Two of these seal a floating ball in a shut-off valve, one on each side, so 16,000 are needed a year. Measured from the centre of the polished 29 mm ball, each sits in a metal pocket 25 mm in diameter with its rim at 9.6 mm and its floor at 14.5 mm, round a 16 mm flow bore that it must not narrow. At 138 bar the ball pushes on the downstream one with 4.2 kN; the upstream one must stay in touch, and both must seal at low pressure and let the ball turn by hand in clean fluids from 5 to 60 °C.

Low friction on a polished ball points to PTFE, and 15% glass helps it resist creep. It is turned from sintered tube, as PTFE cannot be injection moulded.

The face is cut to the ball's own 14.5 mm radius. Between the 16.6 mm bore and 22.6 mm it offers 184 mm² along the line, so 4.2 kN gives 23 MPa. The pocket holds the ring on its outside and keeps it from spreading.

To seal at low pressure, the ring must press on the ball before the line does. Its back is at 14.7 mm against a floor at 14.5 mm, a squeeze of 0.2 mm. A solid ring would answer that squeeze stiffly, so the back is hollowed by 0.4 mm toward the bore. It rests on a 1 mm heel at the rim, and the inner lip can spring.

CAD program (OpenSCAD, mm):

```openscad
// Seat. Origin at the centre of its spherical face.

$fn = 96;

BALL_D = 29;
SEAT_D = 25;
SEAT_BORE_D = 16.6;
SEAT_FACE = 9.1;
POCKET_FLOOR = 14.5;
PRELOAD = 0.2;  // each seat stands this much higher than its room
// it rests on its heel, and its hollow back lets the lip spring
SEAT_HEEL = 1;
SEAT_RELIEF = 0.4;
SEAT_BACK = POCKET_FLOOR + PRELOAD;
SEAT_REAR = [
    [SEAT_BORE_D, SEAT_BACK - SEAT_RELIEF],
    [SEAT_D - 2 * SEAT_HEEL, SEAT_BACK],
    [SEAT_D, SEAT_BACK]
];

// The section that an outline of [diameter, height] points encloses.
module section(outline) {
    polygon([for (p = outline) [p[0] / 2, p[1]]]);
}

module seat() {
    rotate_extrude()
        difference() {
            section(concat([[SEAT_D, SEAT_FACE], [SEAT_BORE_D, SEAT_FACE]], SEAT_REAR));
            circle(d = BALL_D);
        }
}

seat();
```
